This control panel, 4,000 a year, closes the 148 × 56 mm open side of a vacuum pump's earthed drive case, which has M3 threads at (−58, 5.5), (−14, 5.5) and (64, 5.5), in mm right and up from the middle of the lower edge. It takes a snap-in C14 inlet, body 20 × 27.5, at (−60, 35), with barbs 3.28 behind its flange; a 12 × 11 USB socket at (12, 14.5); a DA-15 plug, shell 27.2 × 9.4, at (50, 17.2) with posts 33.3 apart; and eight 3 mm lamps from (−40, 26.5) at 14.75 pitch. A 0.28 film in front has 12 mm keys at (−25.25, 15.5) and four from (−25.25, 37.5) at the same pitch; 16 behind it stands a board with M3 holes at (−40, 45), (−40, 15), (−5, 15), (11, 46) and (62, 45).

Sockets, lamps and keys meet in this plate, so it is mostly accurate holes. Flat 5052 sheet, laser cut, gives the shaped openings in one setting, and bare metal against the case earths it.

The thickness follows from the mains inlet: 3 mm of sheet and 0.28 mm of film fill the 3.28 mm behind its flange, so the barbs hold it without rattle. The same 3 mm grips five spacers pressed into 4.2 mm holes, which carry the board. It also takes countersinks 6.8 mm wide, so that the screw heads lie flush under the film.

The inlet's opening is 20.2 × 27.7 mm, only 0.1 mm clear on each side, because it locates the inlet. The USB socket is held by the board, so it gets 0.5 mm all round, and the D-shaped shell 0.2 mm.

Key holes of 11.6 mm leave 14.75 − 11.6 = 3.15 mm between neighbours, just over the sheet's thickness.

The model, in build123d:

```python
"""Panel."""

from build123d import *

CASE_X = 74
CASE_H = 56
PANEL_T = 3
KEY_PITCH = 14.75
LAMPS = [(-40 + KEY_PITCH * k, 26.5) for k in range(8)]
KEYS = [(x, 37.5) for x, _ in LAMPS[1:5]] + [(LAMPS[1][0], 15.5)]
MAINS, USB, DSUB, DSUB_SPAN = (-60, 35), (12, 14.5), (50, 17.2), 33.3  # IEC 60320 C14, USB-B, DA-15
JACK_POSTS = [(DSUB[0] + side * DSUB_SPAN / 2, DSUB[1]) for side in (-1, 1)]
PANEL_SCREWS = [(x, 5.5) for x in (-58, -14, 64)]
STANDOFFS = [(-40, 45), (-40, 15), (-5, 15), (11, 46), (62, 45)]
KEY_HOLE, STANDOFF_D, PANEL_SINK = 11.6, 4.2, (3.4, 6.8)


def d_shell(long, high):
    with BuildSketch() as shell:
        Trapezoid(long, high, 80, rotation=180)
        fillet(shell.vertices(), 2.2)
    return shell.face()


def panel_face(margin):
    """The outline and the openings that panel and film share."""
    with BuildSketch() as face:
        with Locations((0, CASE_H / 2)):
            RectangleRounded(2 * (CASE_X - margin), CASE_H - 2 * margin, 1)
        for at, size in ((MAINS, (20.2 + 2.4 * margin, 27.7)), (USB, (13, 12))):
            with Locations(at):
                RectangleRounded(*size, 0.8, mode=Mode.SUBTRACT)
        with Locations(DSUB):
            add(d_shell(27.6, 9.8), mode=Mode.SUBTRACT)
        with Locations(LAMPS + JACK_POSTS):
            Circle(1.65, mode=Mode.SUBTRACT)
    return face.face()


with BuildPart() as panel:
    extrude(panel_face(0), PANEL_T, dir=(0, 0, 1))
    with Locations([(*p, PANEL_T) for p in KEYS]):
        Hole(KEY_HOLE / 2)
    with Locations([(*p, PANEL_T) for p in STANDOFFS]):
        Hole(STANDOFF_D / 2)
    with Locations([(*p, PANEL_T) for p in PANEL_SCREWS]):
        CounterSinkHole(PANEL_SINK[0] / 2, PANEL_SINK[1] / 2, counter_sink_angle=90)

result = panel.part
```
